Closing a gripper's air cylinder from below, this cover sits flush in a recess 69 mm wide and 4 mm deep and seals in a 43 mm seat with a 40 × 1.5 mm O-ring. From the axis and the outer face, the piston's 18 mm hub stops at 3 mm, its disc comes down to 8.6 mm, and a 2 mm air hole enters at height 8 mm; six M3 countersunk screws lie on a 60 mm circle, 20° either side of 0°, 120° and 240°, and a 3 mm dowel at 26.5 mm and 270° fixes the angle. M6 robot screws at 31 mm (60°, 180°, 300°), 4 mm dowels at 30 mm (41°, 161°), switch slots 7.2 mm wide that reach in to 24.1 mm from the axis (81°, 201°, 321°), a 12.5 mm channel that reaches in to 26 mm (240°) and two M3 air ports 25 mm out along 120°, 4 mm either side, sealed by O-rings in the body that press on the cover's inner face, must stay usable; 8 bar acts inside, 400 a year.

The air pushes the cover off with 0.8 × π/4 × 43² = 1,162 N, or 194 N on each of six M3 screws. Aluminium 6061-T6 is enough, turned from bar, then notched, drilled and clear anodised.

- The rim is 68.8 mm across and 4 mm thick, so it lies flush in the recess.
- A 42.9 mm spigot carries the O-ring in a groove 1.2 mm deep from the seat, a 20% squeeze for a seal that does not move. It ends at 7.6 mm, which leaves most of the air hole open and 1 mm to the piston's disc.
- The 37 mm dish has its floor at 3 mm, where the hub stops.
- Notches in the rim clear the robot screws, switch slots and channel. They stop at 22.5 mm or farther out, beyond the spigot.
- The two M3 air ports have a seat for a small O-ring on the outer face, so an adapter plate seals directly.

CAD program (FreeCAD, mm):

```python
"""Base cover."""

import math
import FreeCAD as App
import Part
from FreeCAD import Vector

CLEARANCE = {3: 3.4, 4: 4.5, 5: 5.3}
EDGE = 0.4  # chamfer on the rim's inner edge and the spigot's end
LEAD = 0.3  # chamfer on the rim at the outer face
LOBES = (0, 120, 240)
LABEL_LOBE, PORT_LOBE, CAM_LOBE = LOBES
SCALLOPS = tuple(a + 60 for a in LOBES)
RECESS_D = 69
RECESS_H = 4
CAM_SLOT_W = 12.5
CAM_SLOT_FLOOR = 26
MOUNT_PCD = 62
LOCATOR_D = 4
LOCATOR_PCD = 60
LOCATORS = tuple(a - 19 for a in SCALLOPS[:2])
CLOCK_PIN_AT, CLOCK_PIN_R = CAM_LOBE + 30, 26.5  # a third of a turn either way, this dowel meets solid cover
SLOTS = tuple(a + 21 for a in SCALLOPS)
SEAT_D = 43
OPEN_PORT, CLOSE_PORT = (-4, 8), (4, 25)  # offset from the 120° line, height of the air hole in the body
PORTS = (OPEN_PORT, CLOSE_PORT)
RISER_AT = 25
DIRECT_M = 3
PORT_SEAT_D = 5.2
PORT_SEAT_H = 0.75
BASE_D, SWITCH_NOTCH_AT, SWITCH_NOTCH_W = RECESS_D - 0.2, 22.5, 7.6
SPIGOT_D, SPIGOT_Z = SEAT_D - 0.1, 7.6
BASE_GLAND_DEPTH = 1.2
BASE_GLAND_W = 2
BASE_GLAND_Z = 4.8
DISH_D, DISH_Z = 37, 3
MOUNT_NOTCH_W, NOTCH_R, CLOCK_HOLE_D = 7, 2.2, 3.1
BASE_M = 3
BASE_PCD = 60
BASE_SINK_D = 6.9
BASE_SCREWS = tuple(a + side * 20 for a in LOBES for side in (-1, 1))


def turned(angle, along, across=0):
    """x, y of a place that is given along and across the direction angle."""
    c, s = math.cos(math.radians(angle)), math.sin(math.radians(angle))
    return along * c - across * s, along * s + across * c


def holes(places, diameter, depth=SPIGOT_Z):
    """Cylinders that go up from the outer face."""
    return [Part.makeCylinder(diameter / 2, depth, Vector(x, y, 0)) for x, y in places]


def notch(floor, width):
    """Notch along +x, open at the rim, with rounded corners at its floor."""
    box = Part.makeBox(2 * width, width, RECESS_H, Vector(floor, -width / 2, 0))
    corners = [e for e in box.Edges if e.BoundBox.ZLength > RECESS_H / 2 and abs(e.CenterOfMass.x - floor) < 0.01]
    return box.makeFillet(NOTCH_R, corners)


def around(shape, angles):
    """Copies of a shape, turned about the z axis."""
    return [shape.rotated(Vector(0, 0, 0), Vector(0, 0, 1), a) for a in angles]


BASE_HOLES = [turned(a, BASE_PCD / 2) for a in BASE_SCREWS]
LOCATOR_HOLES = [turned(a, LOCATOR_PCD / 2) for a in LOCATORS]
CLOCK_PIN = turned(CLOCK_PIN_AT, CLOCK_PIN_R)
RISERS = [turned(PORT_LOBE, RISER_AT, across) for across, _ in PORTS]

rim, spigot, dish = BASE_D / 2, SPIGOT_D / 2, DISH_D / 2
gland = SEAT_D / 2 - BASE_GLAND_DEPTH
profile = [(0, 0), (rim - LEAD, 0), (rim, LEAD), (rim, RECESS_H - EDGE), (rim - EDGE, RECESS_H), (spigot, RECESS_H),
           (spigot, BASE_GLAND_Z), (gland, BASE_GLAND_Z), (gland, BASE_GLAND_Z + BASE_GLAND_W), (spigot, BASE_GLAND_Z + BASE_GLAND_W),
           (spigot, SPIGOT_Z - EDGE), (spigot - EDGE, SPIGOT_Z), (dish + EDGE, SPIGOT_Z), (dish, SPIGOT_Z - EDGE), (dish, DISH_Z), (0, DISH_Z), (0, 0)]
face = Part.Face(Part.makePolygon([Vector(x, 0, z) for x, z in profile]))
base = face.revolve(Vector(0, 0, 0), Vector(0, 0, 1), 360)

# Notches for the mounting screws and the switches
scallop = Part.makeBox(2 * MOUNT_NOTCH_W, MOUNT_NOTCH_W, RECESS_H, Vector(MOUNT_PCD / 2, -MOUNT_NOTCH_W / 2, 0))
scallop = scallop.fuse(Part.makeCylinder(MOUNT_NOTCH_W / 2, RECESS_H, Vector(MOUNT_PCD / 2, 0, 0))).removeSplitter()
cuts = around(scallop, SCALLOPS)
cuts += around(notch(SWITCH_NOTCH_AT, SWITCH_NOTCH_W), SLOTS)
cuts += around(notch(CAM_SLOT_FLOOR, CAM_SLOT_W), [CAM_LOBE])
base = base.cut(cuts)

cuts = holes(BASE_HOLES, CLEARANCE[BASE_M])
sink_r, hole_r = BASE_SINK_D / 2, CLEARANCE[BASE_M] / 2
cuts += [Part.makeCone(sink_r, hole_r, sink_r - hole_r, Vector(x, y, 0)) for x, y in BASE_HOLES]
cuts += holes(LOCATOR_HOLES, CLEARANCE[LOCATOR_D])
cuts += holes([CLOCK_PIN], CLOCK_HOLE_D)
cuts += holes(RISERS, DIRECT_M)
cuts += holes(RISERS, PORT_SEAT_D, PORT_SEAT_H)

result = base.cut(cuts).removeSplitter()
Part.show(result)
```
